A coil spring presses the mower's blade motor down onto its height cam. We need a seat between the spring and the motor's back.

Datum: the flat back of the motor, z = 0, z upward, on the motor's axis. The motor is 42 mm across with a 1 mm chamfer at its edge. A cable outlet stands on its back, 7.5 mm high and 9 mm wide, between 13.9 and 20.5 mm from the axis. The spring is 22 mm across outside, of 1.3 mm wire, and pushes with 7 to 14 N. Its upper seat comes as near as 33.5 mm, and the spring wants at least 30 mm of that. The tube round the motor is 57 mm wide inside.

The motor runs warm and shakes, so the seat must neither wander nor turn into the cable. One per mower, 30,000 a year.

The spring's push already holds this piece down, so it needs no fastener; it only has to stay centred. Glass-filled nylon bears the motor's warmth, and a simple two-part mould makes the shape.

A 2 mm plate lies on the motor and leaves 31.5 mm for the spring. Its skirt reaches 4 mm down round the 42 mm case, with 0.15 mm of play on each side, and is 46.3 mm across outside, well clear of the tube.

On top, a short tube 19 mm across and 4 mm high enters the spring, whose bore is 19.4 mm. A slot 9.6 mm wide straddles the cable outlet with 0.3 mm on each side. That stops the cap from turning and lets the lead out sideways. The slot begins 13.5 mm from the axis, outside the spring's 11 mm, so the coil sits on a full ring.

CAD program (build123d, mm):

```python
"""Spring cap. Seats the lift spring on the blade motor's back, z = 0; the lead's outlet keeps it from turning."""

import math
from build123d import *

DRAFT = 1
BLADE_MOTOR = (42, 55)
LIFT_SPRING_D = 22
LIFT_WIRE = 1.3
SPRING_CAP_T = 2
OUTLET_R = 17.4
OUTLET_SIZE = (7, 9, 7.5)


def placed(origin, spots):
    return [(origin[0] + x, origin[1] + y) for x, y in spots]


def turned(points, at=(0, 0)):
    """A solid of revolution about an upright axis, from its (r, z) section."""
    return Pos(*at) * Solid.revolve(Face(Wire.make_polygon([(r, 0, z) for r, z in points])), 360, Axis.Z)


def outline(points, r=0):
    face = Face(Wire.make_polygon(points))
    face = face if face.normal_at().Z > 0 else Face(Wire.make_polygon(points[::-1]))
    return face.fillet_2d(r, face.vertices()) if r else face


def oblong(at, length, width, r=0):
    return outline(placed(at, [(-length / 2, -width / 2), (length / 2, -width / 2), (length / 2, width / 2), (-length / 2, width / 2)]), r)


def grown(face, by):
    return Face(face.outer_wire().offset_2d(by, Kind.INTERSECTION)) if by else face


def drafted(face, root, tip, grow=0, draft=DRAFT):
    """The outline, grown by grow, extruded from root to tip with draft."""
    start = Pos(0, 0, root) * grown(face, grow)
    if not draft:
        return Solid.extrude(start, (0, 0, tip - root))
    upright = Solid.extrude_taper(start, (0, 0, abs(tip - root)), draft)
    return upright if tip > root else upright.mirror(Plane.XY.offset(root))


def bar(a, b, width, r=0):
    """The outline of a bar from a to b."""
    way = Vector(*b) - Vector(*a)
    return Pos((Vector(*a) + Vector(*b)) / 2) * Rot(0, 0, math.degrees(math.atan2(way.Y, way.X))) * oblong((0, 0), way.length, width, r)


SPRING_SPIGOT_R = LIFT_SPRING_D / 2 - LIFT_WIRE - 0.2


def spring_spigot(root, tip):
    """A short tube that centres an end of the lift spring."""
    r = SPRING_SPIGOT_R
    return turned([(r - 2.1, root), (r, root), (r - 0.1, tip + math.copysign(0.5, root - tip)), (r - 0.5, tip), (r - 2, tip)])


r, t, bore, (deep, wide, _) = BLADE_MOTOR[0] / 2 + 0.15, SPRING_CAP_T, SPRING_SPIGOT_R - 2.1, OUTLET_SIZE
with BuildPart() as cap:
    add([turned([(bore, 0), (r, 0), (r + 0.1, -4), (r + 1.9, -4), (r + 2, t), (bore, t)]), spring_spigot(t, t + 4)])
    add(drafted(bar((OUTLET_R - deep / 2 - 0.4, 0), (r + 5, 0), wide + 0.6), t, -4, draft=-0.6), mode=Mode.SUBTRACT)

result = cap.part
```
